A vibration table stands on steel columns. One of them has a brace on its outer side and needs a foot that carries both.

- Datum: the column's middle, with x pointing to the brace.
- The column is a 120 (x) x 100 mm hollow section, welded on top.
- The brace is 10 mm thick, stands on the foot from x = 60 to x = 210, 35 mm to one side of the column's middle, and is welded too.
- Below is a steel floor plate, 20 mm thick, which may be tapped M12 anywhere under the foot.
- Floor anchors leave 200 mm across x, centred on the column. Along x there is room from -110 to 300.
- When the table runs into its end stop, the column pulls or pushes with up to 39 kN.
- Dry indoor floor, constant vibration.
- Ten a year.

The foot has to spread 39 kN into the floor plate and reach past the brace's toe. A rectangle of S235 plate, laser cut, does both and welds readily to column and brace.

It is 328 x 190 x 20 mm. Its outer edge lies at x = 226, 16 mm beyond the brace, which leaves a land for the weld. Four clearance holes of 13.5 mm take M12 bolts, at x = -86 and 210 and 75 mm to each side. The outer pair thus sits level with the brace's toe, where the brace brings its force down.

The near pair is 26 mm from the column's face. If it took the whole pull, the plate would see 39,000 x 26 / (190 x 20² / 6) = 80 MPa, far below the yield of 225. The corners are rounded by 3 mm.

CAD program (build123d, mm):

```python
"""Wide foot. Its origin is the middle of its underside, 62 mm from the column's middle towards the brace."""

from build123d import *

CLEAR = {3: 3.4, 4: 4.5, 5: 5.5, 6: 6.6, 8: 9, 10: 11, 12: 13.5, 16: 17.5}
PLATE_T = 20
FOOT, FOOT_BOLTS = (204, 190), (172, 150)
WIDE_FOOT_MORE = 124  # the braced column's foot reaches so much further out
SIDES = (-1, 1)
CORNERS = [(sx, sy) for sy in SIDES for sx in SIDES]


def four(pitch, centre=(0, 0)):
    return [(centre[0] + sx * pitch[0] / 2, centre[1] + sy * pitch[1] / 2) for sx, sy in CORNERS]


def holes(d, points):
    """Round holes in the open sketch."""
    with Locations(*points):
        Circle(d / 2, mode=Mode.SUBTRACT)


WIDE_FOOT_BOLTS = four((FOOT_BOLTS[0] + WIDE_FOOT_MORE, FOOT_BOLTS[1]), (WIDE_FOOT_MORE / 2, 0))
size = (FOOT[0] + WIDE_FOOT_MORE, FOOT[1])
t = PLATE_T
bolts = [(x - WIDE_FOOT_MORE / 2, y) for x, y in WIDE_FOOT_BOLTS]
d = CLEAR[12]
radius = 3

with BuildPart() as part:
    with BuildSketch():
        RectangleRounded(*size, radius) if radius else Rectangle(*size)
        if bolts:
            holes(d, bolts)
    extrude(amount=t)

result = part.part
```
